Please design the beam that carries a fan's motor and wheel, 4.4 kg running at up to 1300 rpm, across a housing. It lies under a thin plate that cannot carry them.

Origin: fan axis, plate's underside; x across, y along, depths downward.

- Landing faces at x ±286, with 4.5 mm clearance holes for 3.2 mm rivets at y ±82, depth 26.2. A ledge below begins at depth 31.3.
- Plate rivets: 3.3 mm, at (±270, ±82).
- Motor: 115 mm diameter, passing down to depth 20. Its lead leaves toward (-166, 76) and must pass as the motor is lowered.
- Mount studs: M4, at (±50.9, ±50.9), nuts from below.
- Under the plate: rivet heads of 6.7 mm at (-267.3, 55.9) and (267.3, -55.9); a 14 mm grommet at (-166, 76).
- Air holes in the plate start at y ±239; leave them open.
- Filter at depth 39.

Dry air. Volume is 3,000 a year.

The span is 572 mm and the load 43 N. A flat 1.52 mm strip 230 mm wide, resting on its ends, would sag more than 10 mm. Folding the same sheet into a hat section 16 mm deep gives about 8,000 mm⁴ across the hole: 43 × 572³ / (48 × 210,000 × 8,000) = 0.1 mm.

The web is 200 mm wide, enough for the 121 mm motor hole and the four mounts. With 15 mm brims the beam reaches y ±115, well short of the air holes. The brims stay 23 mm above the filter.

At each end two hangers, 24 mm wide, bend down to the rivets in the walls and stop at depth 31.3, on the ledge's limit. Clearance holes of 9 mm and 20 mm pass the rivet heads and the grommet, so the web lies flat on the plate. A notch in the motor hole passes the lead.

It is zinc-coated steel, laser-cut and bent: brims, legs, then hangers.

The part in FreeCAD (millimetres):

```python
"""Motor channel."""

import math

import FreeCAD as App
import Part
from FreeCAD import Vector

WIDTH = 575
DEPTH = 170
T, BEND_R = 0.76, 1  # zinc-coated sheet, inner bend radius
HEAVY_T, HEAVY_R = 1.52, 2  # the same for the motor channel
EDGE = 9  # rivets from an edge
RIVET_HOLE = 3.3
M4_HOLE = 4.5
FILTER_H = 35
FILTER_TOP = DEPTH - FILTER_H
GASKET_GAP = 6.2
SEAT = FILTER_TOP - GASKET_GAP
SEAT_RIVETS = [(122, y) for y in (-82, 82)]  # below the housing's top face, which is DECK + T above the origin, and along the side wall; they also carry the motor channel
DECK = 95
CHANNEL_L, CHANNEL_W, CHANNEL_H, CHANNEL_BRIM = 556, 200, 16, 15
HANGER_W, HANGER_H, HANGER_SPAN = 24, SEAT - DECK - 2 * T - BEND_R, WIDTH - 4 * T  # two at each end of the channel
CHANNEL_RIVETS = [(x, y) for x in (-270, 270) for y in (-82, 82)]
MOTOR_HOLE, LEAD_NOTCH, LEAD_NOTCH_W = 121, 84, 18  # the motor's lead passes the notch, and cooling air the gap
CABLE_HOLE = 20
HEAD_HOLE = 9
GUIDE_START = (50, 183)
GUIDE_LEGS = [(115, 160), (156, 200), (140, 245)]  # length, heading
GUIDE_FEET = (24, 78, 129)
MOUNT_PCD = 144
CABLE_AT = (-166, 76)

X, Y, Z = Vector(1, 0, 0), Vector(0, 1, 0), Vector(0, 0, 1)


def polar(radius, angle):
    a = math.radians(angle)
    return Vector(radius * math.cos(a), radius * math.sin(a), 0)


MOUNTS = [polar(MOUNT_PCD / 2, 45 + 90 * k) for k in range(4)]
GUIDE_PATH = [sum((polar(*leg) for leg in GUIDE_LEGS[:k]), Vector(*GUIDE_START)) for k in range(len(GUIDE_LEGS) + 1)]
FEET = [App.Placement(start + polar(along, heading), App.Rotation(Z, heading))
        for start, (_, heading), along in zip(GUIDE_PATH, GUIDE_LEGS, GUIDE_FEET)]
HALVES = [App.Rotation(Z, 0), App.Rotation(Z, 180)]
TAIL_RIVETS = [half.multVec(FEET[-1].multVec(Vector(0, -EDGE, 0))) for half in HALVES]
LEAD_WAY = math.degrees(math.atan2(CABLE_AT[1], CABLE_AT[0]))


def line(a, b):
    return Part.LineSegment(a, b).toShape()


def arc(a, b, c):
    return Part.Arc(a, b, c).toShape()


def folded(*points, t=HEAVY_T, r=HEAVY_R):
    """Section of a sheet whose middle runs through the points."""
    # all bends are square
    ways = [(b - a).normalize() for a, b in zip(points, points[1:])]
    normal = ways[0].cross(ways[1])
    sides, starts, ends = [], [], []
    for offset in (-t / 2, t / 2):
        edges = []
        at = points[0] + normal.cross(ways[0]) * offset
        starts.append(at)
        for corner, a, b in zip(points[1:], ways, ways[1:]):
            centre = corner + (b - a) * (r + t / 2)
            radius = r + t / 2 - a.cross(b).dot(normal) * offset
            bend = centre - b * radius
            edges.append(line(at, bend))
            at = centre + a * radius
            edges.append(arc(bend, centre + (a - b).normalize() * radius, at))
        end = points[-1] + normal.cross(ways[-1]) * offset
        edges.append(line(at, end))
        ends.append(end)
        sides.append(edges)
    return Part.Face(Part.Wire(sides[0] + [line(*ends)] + sides[1][::-1] + [line(*starts)]))


def channel_section(width, height, y):
    half = (width - HEAVY_T) / 2
    return folded(Vector(-half, y, -height), Vector(-half, y, -HEAVY_T / 2),
                  Vector(half, y, -HEAVY_T / 2), Vector(half, y, -height))


def motor_hole():
    r, w, corner_r = MOTOR_HOLE / 2, LEAD_NOTCH_W / 2, 3
    tip = LEAD_NOTCH - w

    # rounded corner between the round hole and the notch
    centre = Vector(math.sqrt((r + corner_r) ** 2 - (w + corner_r) ** 2), w + corner_r, 0)
    rim = centre * (r / (r + corner_r))
    side = Vector(centre.x, w, 0)
    middle = centre + (rim + side - centre * 2).normalize() * corner_r
    rim2, middle2, side2 = [Vector(p.x, -p.y, 0) for p in (rim, middle, side)]

    hole = Part.Face(Part.Wire([
        arc(rim, Vector(-r, 0, 0), rim2),
        arc(rim2, middle2, side2),
        line(side2, Vector(tip, -w, 0)),
        arc(Vector(tip, -w, 0), Vector(LEAD_NOTCH, 0, 0), Vector(tip, w, 0)),
        line(Vector(tip, w, 0), side),
        arc(side, middle, rim),
    ]))
    return hole.rotated(Vector(0, 0, 0), Z, LEAD_WAY)


leg, brim, top, low = (CHANNEL_W - HEAVY_T) / 2, CHANNEL_W / 2 + CHANNEL_BRIM, -HEAVY_T / 2, HEAVY_T / 2 - CHANNEL_H
section = [(-brim, low), (-leg, low), (-leg, top), (leg, top), (leg, low), (brim, low)]
channel = folded(*[Vector(-CHANNEL_L / 2, y, z) for y, z in section]).extrude(X * CHANNEL_L)
hangers = [channel_section(HANGER_SPAN, HANGER_H, y - HANGER_W / 2).extrude(Y * HANGER_W) for _, y in SEAT_RIVETS]
channel = channel.multiFuse(hangers).removeSplitter()

holes = [motor_hole().extrude(Z * -HEAVY_T)]
for places, d in ((MOUNTS, M4_HOLE), (CHANNEL_RIVETS, RIVET_HOLE), (TAIL_RIVETS, HEAD_HOLE), ([CABLE_AT], CABLE_HOLE)):
    for place in places:
        holes.append(Part.makeCylinder(d / 2, 2 * CHANNEL_H, Vector(place[0], place[1], -CHANNEL_H), Z))
for down, y in SEAT_RIVETS:
    holes.append(Part.makeCylinder(RIVET_HOLE / 2, WIDTH, Vector(-WIDTH / 2, y, DECK + T - down), X))

result = channel.cut(holes)
Part.show(result)
```
